A robot's welded pedestal stands on four feet, each under a square tube leg of 100 x 100 mm with 10 mm walls and 15 mm outer corner radii, which is welded upright on the foot's centre. Each foot is held to a concrete floor by four M20 bonded anchors with 37 mm washers and 30 mm nuts, and a crash of the arm can pull one foot upward with about 50 kN. There is room for 150 mm to every side of the leg's centre line, the hall is dry and dusty, and 1,600 feet are needed a year.

The foot has to spread the leg's load and carry the anchors' pull without bending. A flat plate does this, laser-cut from 20 mm S235, which welds readily to the leg; it is painted with the finished pedestal.

It is 240 mm square with 20 mm corner radii. The four 22 mm holes lie 88 mm from both centre lines, diagonally outside the leg's corners. That leaves about 41 mm between washer and tube for the weld and a socket.

With 50 kN on the foot, two anchors pull 25 kN at 38 mm from the leg's face, or 950 N m. Over 240 x 20² / 6 = 16,000 mm³ this is 59 MPa, well below the yield of S235. Nothing needs ribs, so each foot is one cut part.

The part in FreeCAD (millimetres):

```python
"""Pedestal foot."""

import FreeCAD as App
import Part
from FreeCAD import Vector

CLEARANCE = {3: 3.4, 4: 4.5, 5: 5.5, 6: 6.6, 8: 9, 10: 11, 12: 13.5, 16: 17.5, 20: 22, 24: 26}


def corners(u, v):
    return [(u, v), (-u, v), (-u, -v), (u, -v)]


FOOT, FOOT_THICK, ANCHOR_AT = 240, 20, 88

part = Part.makeBox(FOOT, FOOT, FOOT_THICK, Vector(-FOOT / 2, -FOOT / 2, 0))
part = part.makeFillet(20, [e for e in part.Edges if e.BoundBox.ZLength > FOOT_THICK / 2])

holes = [Part.makeCylinder(CLEARANCE[20] / 2, FOOT_THICK + 2, Vector(u, v, -1)) for u, v in corners(ANCHOR_AT, ANCHOR_AT)]

result = part.cut(holes)
Part.show(result)
```
